An operator must be able to take the front shell off a paint atomizer by hand, several times a week. Your part is what holds that shell on. Zero is the manifold's front face, where the shell stands.

The manifold carries a male thread, M110 x 1.5, from 0 to 20 mm behind zero, and a shoulder of 136 mm at 24 mm behind. The shell's rim is 108 mm across and reaches 20 mm ahead of zero; from there on the shell is 106 mm.

Air inside pushes the shell forward with up to 3.4 kN. Parts close by are charged to 70 kV, so the piece must not take a charge of its own that could spark to a hand. It is washed with solvent. We need 150 a year and some spares.

Near 70 kV a loose metal ring could charge up, so the piece is of acetal. Acetal insulates, stands solvent and slides well on a thread that is opened often. It is turned from tube.

The ring works as a union nut. A lip of 106.2 mm bore and 5 mm thickness passes over the shell and catches its 108 mm rim. At 3.4 kN the lip's root sees 3,400 / (π × 108.8 × 5) = 2 MPa of shear.

Behind the lip the bore is 108.8 mm, clear of the rim, then a relief, then the M110 thread. Outside it is 116 mm, which leaves 3 mm over the thread and 2.6 mm over the relief. The relief's section has about 930 mm² and carries 3.7 MPa.

The ring is 48.5 mm long and covers the whole thread from paint. It ends 0.5 mm short of the manifold's shoulder, so it always tightens on the shell first. The front edge is chamfered by 2.5 mm.

CAD program (CadQuery, mm):

```python
"""Shroud ring. z = 0 is the tip of the shell (the shroud), and z points to the rear; the brief's zero, the manifold's front face, is at z = 112."""

import cadquery as cq

SLEEVE_FROM = 136
RING_FROM = 87
RING_R = 58
RING_THREAD = 110
TURBINE_TO = 112
SHROUD_R = (35, 42, 53)  # at the tip, the seam and the ring


def section(points):
    """The half section (radius, z) of a turned piece."""
    return cq.Workplane("XZ").polyline(points).close()


def shroud_ring_section():
    r = RING_THREAD / 2
    return [
        (SHROUD_R[2] + 0.1, RING_FROM),
        (RING_R - 2.5, RING_FROM),
        (RING_R, RING_FROM + 2.5),
        (RING_R, SLEEVE_FROM - 0.5 - 0.5),
        (RING_R - 0.5, SLEEVE_FROM - 0.5),
        (r, SLEEVE_FROM - 0.5),
        (r, TURBINE_TO - 2),
        (r + 0.4, TURBINE_TO - 2),
        (r + 0.4, TURBINE_TO - 7),
        (r - 0.6, TURBINE_TO - 7),
        (r - 0.6, RING_FROM + 5),
        (SHROUD_R[2] + 0.1, RING_FROM + 5),
    ]


points = shroud_ring_section()

result = section(points).revolve(360, (0, 0), (0, 1))
```
